This plate closes the top of a six-armed spraying drone's hub, 45 mm above a matching lower plate, and carries the batteries, 3.8 kg that may land at 3 g; 200 are needed a year. From the hub's centre, with x to the right as seen from the front and y to the rear, it takes six arm roots, one every 60° from +x (M3 screws at radii 156, 178 and 200, 13.5 each side of the arm), leg screws M4 at x ±126 and ±157, y ±71.5 and ±88.5, and M4 spacers 172 out and 45 to each side at 30, 150, 210 and 330°. A battery tray bolts on with M3 at ±64, ±84; its 20 mm strap passes beneath at y −56, two 33 × 16 battery plugs rise at x ±21, y −136, a receiver lead with slack rises near y 140, and the canopy's inside stands 193.5 from the centre between the arms and 209.5 at them, while each arm can push inward with 1.2 kN.

The arms' loads lie in the plane of the plate and only the batteries' weight bends it, so a thin flat sheet is enough. I cut it by laser from 2 mm 6061-T6 and anodise it. An arm's 1.2 kN spreads over six M3 screws, 200 N each, or 200 / (3 × 2) = 33 MPa on the edge of a hole. The batteries press with 112 N at 3 g, half of it on the narrower band under the tray, which is 39 wide and spans 252 between the leg screws. Even if those 56 N stood in its middle, 56 × 252 / 4 = 3530 N mm on 39 × 2² / 6 = 26 mm³ would make 136 MPa, half of the sheet's yield strength of 276 MPa.

The outline has twelve sides, 372 across the flats and 418 across the arms. That follows the canopy and still reaches past the outermost arm screws.

Three openings do the rest. The middle one, 176 × 140 with 30 mm corners, gives the strap its way under the tray and opens the space below. The front one, 104 × 54, leaves about 14 mm beside the plugs and 19 mm before and behind them for fingers. The rear slot, 64 × 36, passes the receiver's lead. Between the openings stay bands 39 and 52 mm wide, which brace the left and right arms against each other.

The part in CadQuery (millimetres):

```python
"""Upper plate."""

import math
import cadquery as cq

ARM_Z = 422  # plane of the arms above the floor
ARMS = {"right": 0, "rear right": 60, "rear left": 120, "left": 180, "front left": 240, "front right": 300}
CLEAR = {3: 3.4, 4: 4.5, 5: 5.5}  # clearance holes
PLATE_T, PLATE_FLAT, PLATE_TIP, PLATE_CORNER = 2, 186, 209, 8
SOCKET_W = 40
SOCKET_SCREWS, SOCKET_ROW = (156, 178, 200), 13.5  # from the centre, and to each side of the bore
LOWER_Z = ARM_Z - SOCKET_W / 2 - PLATE_T  # underside of the lower plate
SIDE_FLATS = (30, 150, 210, 330)
SPACER_R, SPACER_SIDE = 172, 45
WELL, WELL_CORNER = (176, 140), 30  # opening in the upper plate
WINDOW, WINDOW_Y = (64, 36), 140  # way for the satellite receiver's lead
PLUG_WELL = (104, 54)  # finger room round the battery plugs
TRAY_POSTS = (64, 84)
PACK_SOCKET_AT = (21, -136)
SPLAY = 20
LEG_Y = 80
SKID_X = 280
FOAM_D = 36
SKID_Z = FOAM_D / 2
SIN, COS = math.sin(math.radians(SPLAY)), math.cos(math.radians(SPLAY))
LEG_L = (LOWER_Z - SKID_Z) / COS  # from the skid's axis to the lower plate
BRACKET_SCREWS = (-15, 16)
BRACKET_SCREW_Y = 8.5


def polar(r, angle, side=0):
    c, s = math.cos(math.radians(angle)), math.sin(math.radians(angle))
    return (r * c - side * s, r * s + side * c)


def four(x, y):
    return [(x, y), (-x, y), (-x, -y), (x, -y)]


def twelve(flat, tip, corner, thickness):
    """The hub's outline: six flats between the arms, six seats across them."""
    half = 2 * flat - math.sqrt(3) * tip
    points = [polar(tip, a, s) for a in ARMS.values() for s in (-half, half)]
    return cq.Workplane("XY").polyline(points).close().extrude(thickness).edges("|Z").fillet(corner)


SOCKET_HOLES = [polar(r, a, s * SOCKET_ROW) for a in ARMS.values() for r in SOCKET_SCREWS for s in (-1, 1)]
SPACERS = [polar(SPACER_R, a, s) for a in SIDE_FLATS for s in (-SPACER_SIDE, SPACER_SIDE)]
LEG_TOP_X = SKID_X - LEG_L * SIN
BRACKET_PATTERN = [(x, s * BRACKET_SCREW_Y) for x in BRACKET_SCREWS for s in (-1, 1)]
BRACKET_HOLES = [p for x, y in BRACKET_PATTERN for p in four(LEG_TOP_X + x, LEG_Y + y)]

well = cq.Workplane("XY").rect(*WELL).extrude(PLATE_T).edges("|Z").fillet(WELL_CORNER)
plug_well = (
    cq.Workplane("XY")
    .center(0, PACK_SOCKET_AT[1])
    .rect(*PLUG_WELL)
    .extrude(PLATE_T)
    .edges("|Z")
    .fillet(PLATE_CORNER)
)
window = cq.Workplane("XY").center(0, WINDOW_Y).slot2D(*WINDOW).extrude(PLATE_T)

plate = (
    twelve(PLATE_FLAT, PLATE_TIP, PLATE_CORNER, PLATE_T)
    .cut(well)
    .cut(plug_well)
    .cut(window)
    .faces(">Z")
    .workplane(origin=(0, 0, PLATE_T))
    .pushPoints(SPACERS + BRACKET_HOLES)
    .hole(CLEAR[4])
    .faces(">Z")
    .workplane(origin=(0, 0, PLATE_T))
    .pushPoints(SOCKET_HOLES + four(*TRAY_POSTS))
    .hole(CLEAR[3])
)

result = plate
```
